- Leads a condenser's warm air from the back of a kiosk's frame to slots in the rear skin, so that it does not heat the sauce bottles or return to the fan.
- Datum: rear face of the frame; top of the base plate; centreline.
- Air arrives at the frame's rear face through an opening 404 mm wide between two cross tubes, from 38 to 135 mm above the base plate. The upper tube's rear face spans 135 to 173 mm. A separate floor sheet closes the underside.
- The skin's inner face, 154 mm up, is about 210 mm behind the frame in the middle and 197 mm at 202 mm off centre. Near the base plate it is about 140 mm behind, at the same offset. The skin is taken off backward for service.
- Slots: twelve, 180 × 16 mm, within 146 mm of the base plate.
- A bottle rack's underside is 173 mm up.
- 60 a year; indoor, dusty, warm.

The floor is a separate sheet, so this part needs only a roof and two sides: one channel, folded from 1.21 mm mild steel and powder-coated. At 404 mm wide it continues the opening's sides without a step. Its top at 154 mm meets the upper cross tube at mid-height, and passes 19 mm under the rack.

The skin bulges in the middle and draws in toward the floor. The roof's rear edge is therefore bowed, and the sides are cut on a slant. Both stop 3 to 6 mm short of the skin, which curves a little more than they do. That lets the skin come off freely while little air escapes sideways.

The section inside is about 401 × 151 mm, or 60,000 mm². The opening between the cross tubes is 97 mm high and has 39,000 mm². The twelve slots have 34,000 mm² together, so neither duct nor opening is the narrow place. The duct is welded to the upper cross tube and to the floor sheet.

CAD program (FreeCAD, mm):

```python
"""Air duct, drawn where it stands in the kiosk: x = 0 is the centreline, y points back and z up from the ground.

The frame's rear face lies at y = 579.05, and the top of the base plate at z = 106.35.
"""

import math
import FreeCAD as App
import Part
from FreeCAD import Vector

WALL = 5
SEAM_Y = 260  # widest plane, where the front and rear halves meet
SEAM_RISE, SEAM_RUN = 0.009, 100  # the halves run out into a faint ridge at the seam, for draft
TOP_Z = 1612
EGG = [(85, 446, 668, 470), (400, 552, 728, 570), (750, 600, 800, 630), (1100, 580, 790, 635), (1400, 446, 548, 520)]
EGG_FULL = (3.05, 2.1)  # how full the section is at the floor and at the top: 2 is an ellipse
FOOT_AT, FOOT_SIZE, FOOT_BLEND, FOOT_DRAFT = (301, -268, 165), (136, 152, 160), 26, 0.05


def through(rows, x):
    """The smooth curve through the rows (x, value), at x."""
    return sum(v * math.prod((x - q) / (p - q) for q, _ in rows if q != p) for p, v in rows)


def egg_row(z):
    """Half width squared, width over depth to the front and to the back, and fullness."""
    square = through([(r[0], r[1] ** 2) for r in EGG] + [(TOP_Z, 0)], z)
    front, back = (through([(r[0], r[1] / r[k]) for r in EGG], min(z, TOP_Z)) for k in (2, 3))
    return square, front, back, EGG_FULL[0] + (EGG_FULL[1] - EGG_FULL[0]) * z / TOP_Z


def egg(x, y, z):
    """Negative inside the body with its two feet blended in, positive outside."""
    square, front, back, n = egg_row(z)
    radius = (abs(x) ** n + abs((y - SEAM_Y) * (front if y < SEAM_Y else back)) ** n) ** (1 / n)
    radius *= 1 - SEAM_RISE * math.exp(-abs(y - SEAM_Y) / SEAM_RUN)
    body = (radius ** 2 - square) / (2 * EGG[1][1])
    behind = 2.8 if y > FOOT_AT[1] else 1  # the heel runs out along the body's side
    foot = (math.hypot(*((p - c) / s / k for p, c, s, k in zip((abs(x) - FOOT_DRAFT * (y - FOOT_AT[1]), y, z), FOOT_AT, FOOT_SIZE, (1, behind, 1)))) - 1) * FOOT_SIZE[0]
    return -FOOT_BLEND / 3 * math.log(math.exp(-3 * body / FOOT_BLEND) + math.exp(-3 * foot / FOOT_BLEND))


def egg_normal(x, y, z):
    g = [egg(x + i, y + j, z + k) - egg(x - i, y - j, z - k) for i, j, k in ((0.5, 0, 0), (0, 0.5, 0), (0, 0, 0.5))]
    size = math.hypot(*g) or 1
    return [v / size for v in g]


def egg_along(start, way, depth=0, far=900):
    """Where a ray from inside comes to lie depth under the skin."""
    def outside(r):
        p = [s + r * w for s, w in zip(start, way)]
        return egg(*([c + depth * n for c, n in zip(p, egg_normal(*p))] if depth else p)) > 0
    lo, hi = 0, far
    for _ in range(19):
        lo, hi = (lo, (lo + hi) / 2) if outside((lo + hi) / 2) else ((lo + hi) / 2, hi)
    return Vector(*start) + Vector(*way) * lo


def skin_y(x, z, side=-1, depth=0):
    return egg_along((x, SEAM_Y, z), (0, side, 0), depth).y


CASTER_H, BASE_T, TUBE = 100, 6.35, 38.1
BASE_Z = CASTER_H + BASE_T
REAR_Y = 560
PANEL_T = 1.21

HALF_TUBE = TUBE / 2
REAR_FACE = REAR_Y + HALF_TUBE
RACK_RAIL_Z = 260
CONDENSER = (400, 100, 300)
DUCT_X, DUCT_TOP, DUCT_GAP = CONDENSER[0] / 2 + 2, RACK_RAIL_Z, 3


def round_top(shape, half, z, radius):
    """Round the two long top edges, at x = -half and x = half."""
    edges = [e for e in shape.Edges
             if abs(e.CenterOfMass.z - z) < 0.01 and abs(abs(e.CenterOfMass.x) - half) < 0.01]
    return shape.makeFillet(radius, edges)


def duct_channel(start, end, cheek):
    """A sheet whose top runs from start to end, as (y, z), with two sides folded down to the corners of cheek."""
    fold = 3 * PANEL_T
    side = [start, end, (end[0], end[1] - fold), *reversed(cheek), start]
    profile = Part.Face(Part.makePolygon([Vector(-DUCT_X, y, z) for y, z in side]))
    outer = round_top(profile.extrude(Vector(2 * DUCT_X, 0, 0)), DUCT_X, DUCT_TOP, 2 * PANEL_T)

    half, under = DUCT_X - PANEL_T, DUCT_TOP - PANEL_T
    inner = Part.makeBox(2 * half, 400, under - BASE_Z, Vector(-half, REAR_FACE - 10, BASE_Z))
    return outer.cut(round_top(inner, half, under, PANEL_T))


def duct_end(x, z):
    """How far back the duct reaches."""
    return round(skin_y(x, z, 1, WALL) - DUCT_GAP)


def duct_bow(z, half):
    """The bow by which roof and floor of the duct follow the shell."""
    right = Vector(half, duct_end(DUCT_X, z), z)
    left = Vector(-half, duct_end(DUCT_X, z), z)
    arc = Part.Arc(right, Vector(0, duct_end(0, z), z), left).toShape()
    return Part.Face(Part.Wire([arc, Part.makeLine(left, right)]))


top = duct_end(DUCT_X, DUCT_TOP - PANEL_T)
blank = duct_channel((REAR_FACE, DUCT_TOP), (top, DUCT_TOP), [(REAR_FACE, BASE_Z + PANEL_T), (duct_end(DUCT_X, BASE_Z), BASE_Z + PANEL_T)])
bow = duct_bow(DUCT_TOP - PANEL_T, DUCT_X - 6).extrude(Vector(0, 0, PANEL_T))
duct = blank.fuse(bow).removeSplitter()

result = duct
Part.show(result)
```
